- Holds the bearings of a track's drive wheel on the robot's side plate, so that belt pull stays off the gearmotor.
- Datum: outer face of the plate, on the wheel's axis; outward is positive.
- Plate: 6.35 thick, 40 mm bore. Behind it a motor spacer has a 40 mm recess, 4 deep.
- Four M5 screws on a 52 circle go through to the reducer.
- Two 6002 bearings (32 x 9) with a 10 mm ring between them stand from -3 to 25, held inward by a DIN 472 circlip.
- A 20 x 30 x 7 shaft seal sits outside them.
- Wheel: 81 mm recess, its web at 35.
- Load before the belt's pretension: 690 N on the outer bearing, 300 N opposite on the inner one.
- Wet; 400 a year.

Bearings and plate bore must share one axis, so spigot, bearing seat and circlip groove are turned in one set-up. The material is 6061 bar.

The spigot, 39.97 mm across, is 9 mm long. It passes the plate and ends 2.65 mm into the 4 mm recess, so it never bottoms and the screws always pinch the plate. The flange is 62 mm across and 7 thick.

Outside it, a 42 mm barrel leaves 5 mm of wall round the outer bearing and 0.75 mm beside the screw heads. The inner bearing stands partly in the spigot, with 4 mm of wall. The barrel ends at 34 mm, 1 mm short of the wheel's web. The bore is 32 mm from the inner end, so bearings and circlip go in from there against a 28 mm shoulder. The seal has its own 30 mm seat at the outer end.

CAD program (build123d, mm):

```python
"""Bearing housing. z = 0 is the spigot's inner end, 9 mm inside the plate's outer face, and z points outward.

SIDE_Y (the plate's outer face), HOUSING_Y and SEAT_Y count from the robot's middle.
"""

import math
from build123d import *

CLEAR = {3: 3.4, 4: 4.5, 5: 5.5, 6: 6.6, 8: 9}
EDGE = 0.5  # lead-in chamfer
SIDE_Y = 235
HUB_D = 42
B6002 = (15, 20.4, 32, 9)
SHOULDER_D, SPAN = 28, 10  # outer rings' abutment, and the room between two bearings
CIRCLIP_GROOVE = (33.7, 1.3)  # DIN 472 for a 32 bore
SPIGOT_D = 39.97
MOTOR_PCD = 52
MOUNT_D = 62
HOUSING_Y = 226
SEAT_Y = 232
SEAL = (20, 30, 7)
STACK = 2 * B6002[3] + SPAN
HOUSING_FLANGE = 7
HOUSING = [(SPIGOT_D, SIDE_Y - HOUSING_Y), (MOUNT_D, HOUSING_FLANGE), (HUB_D, 27)]  # turned pieces: diameter and length of each step
HOUSING_BORE = [(B6002[2], SEAT_Y - HOUSING_Y + STACK), (SHOULDER_D, 2), (SEAL[1], SEAL[2])]
ADD, CUT = Mode.ADD, Mode.SUBTRACT


def rod(d, z0, z1, mode=ADD):
    with Locations((0, 0, (z0 + z1) / 2)):
        Cylinder(d / 2, abs(z1 - z0), mode=mode)


def ring_of(pcd, middle=(0, 0), start=45):
    return [(middle[0] + pcd / 2 * math.cos(a), middle[1] + pcd / 2 * math.sin(a)) for a in (math.radians(start + 90 * k) for k in range(4))]


def length(steps):
    return sum(l for _, l in steps)


def contour(steps, bore=False, edge=EDGE):
    """Radius and height along a stepped outside or bore, with a lead-in on every open corner."""
    sign, points, z = 1 if bore else -1, [], 0
    for k, (d, l) in enumerate(steps):
        r = d / 2
        is_open = lambda i: not 0 <= i < len(steps) or sign * (steps[i][0] - d) > 0
        points += [(r + sign * edge, z), (r, z + edge)] if is_open(k - 1) else [(r, z)]
        points += [(r, z + l - edge), (r + sign * edge, z + l)] if is_open(k + 1) else [(r, z + l)]
        z += l
    return points


def half_section(points):
    with BuildSketch(Plane.XZ) as sketch:
        Polygon(*points, align=None)
    return sketch.sketch


def turned(outside, bore=None, edge=EDGE):
    inside = contour(bore, True, edge)[::-1] if bore else [(0, length(outside)), (0, 0)]
    return half_section(contour(outside, edge=edge) + inside)


with BuildPart() as housing:
    revolve(turned(HOUSING, HOUSING_BORE), Axis.Z)
    rod(CIRCLIP_GROOVE[0], SEAT_Y - HOUSING_Y - CIRCLIP_GROOVE[1], SEAT_Y - HOUSING_Y, CUT)
    with Locations(*ring_of(MOTOR_PCD)):
        Hole(CLEAR[5] / 2)

result = housing.part
```
